Small rollers carry a crawler's weight onto the inside of its rubber track belt along the ground run.

- Runs on a fixed stainless pin, 2.5 mm in diameter, standing 5.5 mm out of a brass plate.
- Axial room: 5.7 mm, from the plate to a plastic guide that keeps the roller on its pin.
- The belt's smooth inner face should run 3.05 mm below the pin's axis, level with the idler ahead.
- Above the pin the housing comes no nearer than 3.65 mm to the pin's axis.
- Load: 73 N when one belt lug carries the whole track on its edge, over a single roller; about 9 N on average.
- Belt speed 0.16 m/s, in water and fine silt, with no greasing.
- 960 a year.

With no grease and constant water, I want a plastic that runs on bare stainless steel. Acetal does, and turns cleanly from bar; at 960 a year a bar lathe makes them without a mould.

The diameter is 6 mm, which brings the tread level with the belt's inner face to 0.1 mm and leaves at least 0.6 mm to the housing for silt to pass. The bore is 2.6 mm, so the roller has 0.1 mm of play on its pin; both figures allow for the 0.05 mm by which the belt pushes it up.

A length of 5.3 mm fills the room but for 0.4 mm of end play, and spreads the load: 73 N over 2.5 × 5.3 mm is 5.5 MPa at worst, and 0.7 on average. Both outer edges are chamfered 0.3 mm so that they do not cut the belt.

The model, in CadQuery:

```python
"""Road roller."""

import cadquery as cq

LEAD_IN = 0.3
ROLLER_D = 6
ROLLER_BORE = 2.6
ROLLER_W = 5.3

result = (
    cq.Workplane("XY")
    .circle(ROLLER_D / 2)
    .extrude(ROLLER_W)
    .faces("<Z or >Z")
    .edges()
    .chamfer(LEAD_IN)
    .faces(">Z")
    .workplane()
    .hole(ROLLER_BORE)
)
```
